Base plate of an indoor delivery robot, 58 kg loaded; weight is welcome this low. Datum: plate centre and underside; x along the wheel axle.

- Guide rods, 12 mm: (±139, ±35), M6 from below. Pillars: (±140, ±110), M6.
- Must drop out downward: tyres 140 × 45 at x ±180; axle clamps 30 × 42 at (±139, 0), with motor leads bending inboard to x ±97; battery 160 × 124, central.
- Castors sweep 59 mm round (0, ±160); their bridges take M6 at (±90, ±140) and (±90, ±180).
- Anti-tip wheels, 50 × 12, at (±108, ±160), 570 N each. Their 14 mm square axles reach 2 mm above the underside; M5 at x ±74, ±91.
- M5: bar guides (±72, 98 and 116), hatch (±94, ±42). M4: battery cover (±66, ±80), skirt on radius 212 at 28, 54, 126, 152 degrees and opposite.

The skirt leaves radius 221. Floors are mopped. 3,000 a year.

Weight is wanted here, so the plate is 12 mm mild steel, laser-cut to radius 220 and powder-coated. The thickness also gives the M4 to M6 threads enough depth without nuts.

Everything that must drop out gets a notch in the rim, or for the battery an opening in the middle. The tyre's starts at x 152 and is 144 mm long; a narrower one runs in to x 97 for clamp and lead. The castor openings have radius 62, 3 mm more than the sweep.

Two kinds of seat are milled. The guide rods stand in seats 12.04 mm wide and 5 mm deep, which hold them in place while the screws only pull. These seats and all threads are masked for the powder: a coat of 0.08 mm would narrow the seats to 11.88 mm, and the rods wouldn't go in. Grooves 14.2 mm wide and 2 mm deep keep the anti-tip axles square, so a sill's kick doesn't shear their screws.

The arm between castor opening and anti-tip notch is 38 mm wide. With 570 N at 30 mm it bends at 570 × 30 / 912 = 19 MPa, plus some twist. Corners are rounded to 6 mm.

CAD program (build123d, mm):

```python
"""Bottom plate."""

from math import cos, radians, sin
from build123d import *

SKIRT_SCREW_R = 212
SKIRT_SCREW_ANGLES = (28, 54, 126, 152)
CLEAR = {3: 3.4, 4: 4.5, 5: 5.5, 6: 6.6}  # ISO 273 medium
PLATE_Z, PLATE_T, PLATE_R = 36, 12, 220  # its weight keeps the centre of mass low
WHEEL_NOTCH, CLAMP_NOTCH = (152, 72), (97, 23)  # inner x, half width; the motor's lead has 25 mm to bend in on its way through
CASTOR_Y = 160
CASTOR_OPENING = 124
BRIDGE_HOLES = (180, 40)
ANTI_TIP_X = 108
ANTI_TIP_Y = 160
ANTI_TIP_D = 50
ANTI_TIP_LIFT = 6
ANTI_TIP_NOTCH = (16, 130)
STUB_BAR = 14
STUB_SCREW_XS = (74, 91)
STUB_SEAT_PLAY = 0.2
STUB_Z = ANTI_TIP_LIFT + ANTI_TIP_D / 2
STUB_SEAT_W, STUB_SEAT_DEPTH = STUB_BAR + STUB_SEAT_PLAY, STUB_Z + STUB_BAR / 2 - PLATE_Z
GUIDE_X = 139
GUIDE_PITCH = 70
ROD_D = 12
ROD_PLAY = 0.04
ROD_FOOT = 5
LEAD_IN = 0.5
BAR_GUIDE_X = 72
BAR_GUIDE_SCREW_YS = (98, 116)
PILLAR_GRID = (280, 220)
BATTERY = (160, 124, 128)
HATCH_HOLES = (188, 84)
COVER_PLAY = 1
COVER_HOLES = (132, 160)
UP = (Align.CENTER, Align.CENTER, Align.MIN)
DOWN = (Align.CENTER, Align.CENTER, Align.MAX)


def polar(r, angle):
    return r * cos(radians(angle)), r * sin(radians(angle))


def both(points):
    """The points and their mirror images across x = 0."""
    return [(side * p[0], *p[1:]) for p in points for side in (1, -1)]


def grid(dx, dy, at=(0, 0)):
    return [(at[0] + i * dx / 2, at[1] + k * dy / 2) for i in (-1, 1) for k in (-1, 1)]


def pegs(plane, points, d, length, mode=Mode.ADD):
    """Cylinders that stand on a plane, or hang under it if the length is negative."""
    with Locations(plane):
        with Locations(*points):
            Cylinder(d / 2, abs(length), align=UP if length > 0 else DOWN, mode=mode)


def holes(plane, points, d, depth):
    pegs(plane, points, d, depth, Mode.SUBTRACT)


def across(profile, half=300, mode=Mode.ADD):
    """Extrudes an outline of (y, z) to both sides along x."""
    with BuildSketch(Plane.YZ) as section:
        Polygon(*profile, align=None)
    extrude(section.sketch, amount=half, both=True, mode=mode)


def pierce(points, d, plane=Plane.XY):
    """Holes through the sheet that lies at the plane."""
    holes(plane.offset(-PLATE_T / 2), points, d, 1.5 * PLATE_T)


GUIDES = both([(GUIDE_X, -GUIDE_PITCH / 2), (GUIDE_X, GUIDE_PITCH / 2)])
PILLARS = grid(*PILLAR_GRID)
BAR_GUIDE_SCREWS = both([(BAR_GUIDE_X, y) for y in BAR_GUIDE_SCREW_YS])
BRIDGE_SCREWS = grid(*BRIDGE_HOLES, (0, -CASTOR_Y)) + grid(*BRIDGE_HOLES, (0, CASTOR_Y))
STUB_SCREWS = both([(x, y) for x in STUB_SCREW_XS for y in (-ANTI_TIP_Y, ANTI_TIP_Y)])
SKIRT_SCREWS = [polar(SKIRT_SCREW_R, a + turn) for turn in (180, 0) for a in SKIRT_SCREW_ANGLES]
seats = True

with BuildPart() as plate:
    with BuildSketch() as outline:
        Circle(PLATE_R)
        for x, half in (WHEEL_NOTCH, CLAMP_NOTCH):  # wheels and clamps come out downward
            with Locations(*both([(x + 50, 0)])):
                Rectangle(100, 2 * half, mode=Mode.SUBTRACT)
        Rectangle(BATTERY[0] + 2 * COVER_PLAY, BATTERY[1] + 2 * COVER_PLAY, mode=Mode.SUBTRACT)  # so does the battery
        width, inner = ANTI_TIP_NOTCH
        with GridLocations(2 * ANTI_TIP_X, PLATE_R + inner, 2, 2):  # and so do the anti-tip wheels
            Rectangle(width, PLATE_R - inner, mode=Mode.SUBTRACT)
        fillet(outline.vertices(), 6)
        for end in (1, -1):  # room for the castors to swing
            SlotCenterPoint((0, end * PLATE_R), (0, end * CASTOR_Y), CASTOR_OPENING, mode=Mode.SUBTRACT)
        horns = outline.vertices().group_by(Axis.Y)
        fillet(horns[0] + horns[-1], 6)
    extrude(amount=PLATE_T)
    pierce(GUIDES + PILLARS, CLEAR[6])
    pierce(BAR_GUIDE_SCREWS, CLEAR[5])
    pierce(BRIDGE_SCREWS, 6)
    pierce(SKIRT_SCREWS + grid(*COVER_HOLES), 4)
    pierce(grid(*HATCH_HOLES) + STUB_SCREWS, 5)
    if seats:
        holes(Plane.XY.offset(PLATE_T), GUIDES, ROD_D + ROD_PLAY, -ROD_FOOT)
        wall = [(STUB_SEAT_W / 2 + LEAD_IN, 0), (STUB_SEAT_W / 2, LEAD_IN), (STUB_SEAT_W / 2, STUB_SEAT_DEPTH)]
        for y in (-ANTI_TIP_Y, ANTI_TIP_Y):  # grooves in the underside hold the anti-tip axles square
            across([(y + side * dy, z) for side in (1, -1) for dy, z in wall[::side]], ANTI_TIP_X, Mode.SUBTRACT)

result = plate.part
```
